You join an air polisher's grip to its nozzle. z runs forward from the shell's front end.

- Shell: 9.2 mm bore, opening to 11.2 mm behind a step at z −8.5. You enter from behind.
- Clamp ring: M9 × 0.5, z 0 to 4.2, bears on the shell and draws you forward.
- Lines from the rear: powder, 2 mm, on the axis; water, 1.5 mm, 3 mm off it. Both end at z −13, but may drift 0.7 mm forward in assembly and must carry no load.
- Nozzle: M6 × 0.5 male thread, z −3.5 to 1.5; shoulder at z 4.2; 3.6 mm pilot to z −11.2. Its O-rings need a 3.7 mm bore round z −9.2 and a 6.3 mm bore round z 2.2. Powder enters the pilot's end, water its side at z −4.65.

Loads: 20 N sideways, 36 mm ahead of the nozzle's shoulder. Daily steam at 135 °C; 3,000 a year.

Turned stainless 304, drilled and passivated, takes the daily steam.

An 11 mm flange, 2 mm thick, lies behind the shell's step. The clamp ring pulls it forward, so the shell carries the clamping force. The lines carry none: their seats start at z −17 and are 4.7 mm deep, and the lines fill 4 mm of that and can slide through the drift. Epoxy seals them there, and cures only once the clamp ring is tight.

Powder goes straight through on the axis. Water takes a 1 mm hole beside it to a small chamber behind the M6 thread, where the nozzle's side inlet lies. The two nozzle O-rings close that chamber off, one from the powder and one from the outside. Both their bores have 20° lead-ins, since the nozzle comes out.

The M9 thread ends in a relief, 8.2 mm across, over the 6 mm thread inside. With 20 N about 41 mm away it sees 820 Nmm / 39 mm³ = 21 MPa.

The part in CadQuery (millimetres):

```python
"""Nose."""

from math import radians, tan
import cadquery as cq

LEAD = 0.3
GLAND = 1.4
SMALL_BORE = 3.7
NOZZLE_BORE = 6.3
BRANCH_BORE = 9.2
ENTRY, ENTRY_L = 0.8, 1.1  # seal bores open by this, over this length: 20 degrees, and wider than their O-rings
PILOT_DEPTH = 6
GAP = 0.05
END_PLAY = 0.5
SOCKET_D = BRANCH_BORE - GAP
PASSAGE = 1.2
LINE_PASSAGE = 1
AIR_D = 2
WATER_D = 1.5
WATER_OUT = 3
TUBE_SEAT = 4
PITCH = 0.5
RELIEF = 1
GRIP_L = 52.5
GRIP_BORES = (13, 19), (11.2, 44)  # the shell is hollowed in steps (diameter, to this far from its rear end)
NOSE_OUT = 4.2
NOSE_IN, NOSE_FLANGE_D, NOSE_FLANGE, NOSE_THREAD = 17, 11, 2, 9  # the ring, M9 x 0.5, draws the nose's flange against a step in the shell
NUT_THREAD = 6
NUT_LAND = 1.3
NOSE_ROOM = 10
LINE_PLAY = 0.7  # beyond the lines' ends in the nose: they slide there in assembly
NOSE_SEAT = TUBE_SEAT + LINE_PLAY


def turn(outline, origin=(0, 0, 0)):
    """Revolves the outline, rows of (diameter, z), about the vertical through the origin."""
    points = [(0, outline[0][1]), *((d / 2, z) for d, z in outline), (0, outline[-1][1])]
    return cq.Workplane("XZ", origin=origin).polyline(points).close().revolve(360, (0, 0, 0), (0, 1, 0))


def drill(d, mouth, depth):
    """A hole that ends in the drill's point."""
    tip = depth + d / 2 / tan(radians(59))
    return (
        cq.Workplane("XZ", origin=mouth)
        .polyline([(0, -d), (d / 2, -d), (d / 2, depth), (0, tip)])
        .close()
        .revolve(360, (0, 0, 0), (0, 1, 0))
    )


MIDDLE_TO = GRIP_BORES[1][1]
NOSE_STEP, NOSE_FLOOR = MIDDLE_TO - GRIP_L, NOSE_OUT - NOSE_ROOM
NOSE_OUTLINE = [(SOCKET_D - 2 * LEAD, -NOSE_IN), (SOCKET_D, LEAD - NOSE_IN), (SOCKET_D, NOSE_STEP - NOSE_FLANGE), (NOSE_FLANGE_D, NOSE_STEP - NOSE_FLANGE),
                (NOSE_FLANGE_D, NOSE_STEP), (SOCKET_D, NOSE_STEP), (SOCKET_D, -RELIEF - LEAD), (NOSE_THREAD, -RELIEF), (NOSE_THREAD, NOSE_OUT - LEAD), (NOSE_THREAD - 2 * LEAD, NOSE_OUT)]
NOSE_GROOVE_D = NOSE_THREAD - 0.8
NOSE_TAPPED, NOSE_SEAL = NOSE_FLOOR + 1, NOSE_OUT - NUT_LAND - GLAND
NOSE_BORE = [(AIR_D + GAP, -NOSE_IN), (AIR_D + GAP, NOSE_SEAT - NOSE_IN), (PASSAGE, NOSE_SEAT - NOSE_IN), (PASSAGE, NOSE_FLOOR - PILOT_DEPTH),
             (SMALL_BORE, NOSE_FLOOR - PILOT_DEPTH), (SMALL_BORE, NOSE_FLOOR - ENTRY_L), (SMALL_BORE + ENTRY, NOSE_FLOOR), (NUT_THREAD - PITCH, NOSE_FLOOR),
             (NUT_THREAD - PITCH, NOSE_TAPPED), (NUT_THREAD, NOSE_TAPPED), (NUT_THREAD, NOSE_SEAL), (NOZZLE_BORE, NOSE_SEAL),
             (NOZZLE_BORE, NOSE_OUT - ENTRY_L), (NOZZLE_BORE + ENTRY, NOSE_OUT)]
NOSE_HOLES = [(WATER_D + GAP, NOSE_SEAT), (LINE_PASSAGE, NOSE_IN + NOSE_FLOOR + END_PLAY)]

groove = (
    cq.Workplane("XY", origin=(0, 0, -RELIEF))
    .circle(NOSE_GROOVE_D)
    .circle(NOSE_GROOVE_D / 2)
    .extrude(RELIEF)
)

nose = turn(NOSE_OUTLINE).cut(turn(NOSE_BORE)).cut(groove)
for d, depth in NOSE_HOLES:
    nose = nose.cut(drill(d, (WATER_OUT, 0, -NOSE_IN), depth))

result = nose
```
